- Leads a turbine's exhaust sideways out of a helicopter's body. One on each side, 40 a year.
- Datum: the engine's axis, measured outward along the outlet.
- Engine stub: 38.1 mm outside, ends at 70 mm. A spigot of 35.5 mm goes on for 18 mm. A 22 mm wide band clamp closes the joint over both outsides.
- The body's plastic skin crosses the outlet at about 225 mm. It slopes inward toward the tail by about 20°.
- Three sheet vanes are welded to the outside from 92 to 108 mm. They carry a shroud of 56 mm bore, 0.16 kg with the vanes. Lagging covers 108 to 228 mm.
- Gas at about 760 °C. The pipe starts cold several times a day.
- The gas must leave outside the skin.

Stub and spigot call for a tube of 38.1 mm outside with a bore just over 35.5. Stock tube with a 1.2 mm wall has 35.7, so the pipe is simply sawn from it. No tool is needed for 40 a year.

The material is 304 stainless: it stands the heat, welds readily to the vanes and doesn't rust between flights. Aluminium would melt.

The pipe runs from the stub's end at 70 mm to 236 mm on its centreline, some 11 mm past the skin. The inner end is square, to butt against the stub under the band clamp. The outer end is cut at 20°, so that the mouth follows the skin's slope. It is 14 mm shorter on the tail side than on the nose side. The pipe stays straight and plain, so lagging and shroud slide on from outside.

The model, in build123d:

```python
"""Exhaust pipe."""

import math
from build123d import *

Z = Vector(0, 0, 1)
EXHAUST_D = 38.1
EXHAUST_WALL = 1.2
EXHAUST_RUN = (70, 236)


def outline(points, plane=Plane.XY, chamfered=False):
    """A closed face through points (u, v); a third number rounds that corner, or chamfers it."""
    edges, corners = [], []
    for k, p in enumerate(points):
        here, size = Vector(*p[:2]), p[2] if len(p) > 2 else 0
        a, b = ((Vector(*points[i % len(points)][:2]) - here).normalized() for i in (k - 1, k + 1))
        half = math.radians(a.get_angle(b)) / 2
        leg = size if chamfered else size / math.tan(half)
        corners.append((here + a * leg, here + (a + b).normalized() * (size / math.sin(half) - size) if size else here, here + b * leg, size))
    for (start, middle, end, size), following in zip(corners, corners[1:] + corners[:1]):
        if size:
            edges.append(Edge.make_line(start, end) if chamfered else Edge.make_three_point_arc(start, middle, end))
        if (following[0] - end).length > 1e-6:
            edges.append(Edge.make_line(end, following[0]))
    face = Face(Wire(edges))
    return (face if face.normal_at().Z > 0 else -face).moved(plane.location)


def half_section(points):
    """The face that a turned piece is revolved from: points (radius, z, chamfer)."""
    return outline(points, Plane.XZ, chamfered=True)


def ring(bore, outside, z0, z1, edge=0):
    return [(bore / 2, z0, edge * bool(bore)), (outside / 2, z0, edge), (outside / 2, z1, edge), (bore / 2, z1, edge * bool(bore))]


EXHAUST_MITRE = 20

with BuildPart() as pipe:
    revolve(half_section(ring(EXHAUST_D - 2 * EXHAUST_WALL, EXHAUST_D, EXHAUST_RUN[0], EXHAUST_RUN[1] + 20)), Axis.Z)
    split(bisect_by=Plane((0, 0, EXHAUST_RUN[1]), z_dir=Z.rotate(Axis.Y, EXHAUST_MITRE)), keep=Keep.BOTTOM)

result = pipe.part
```
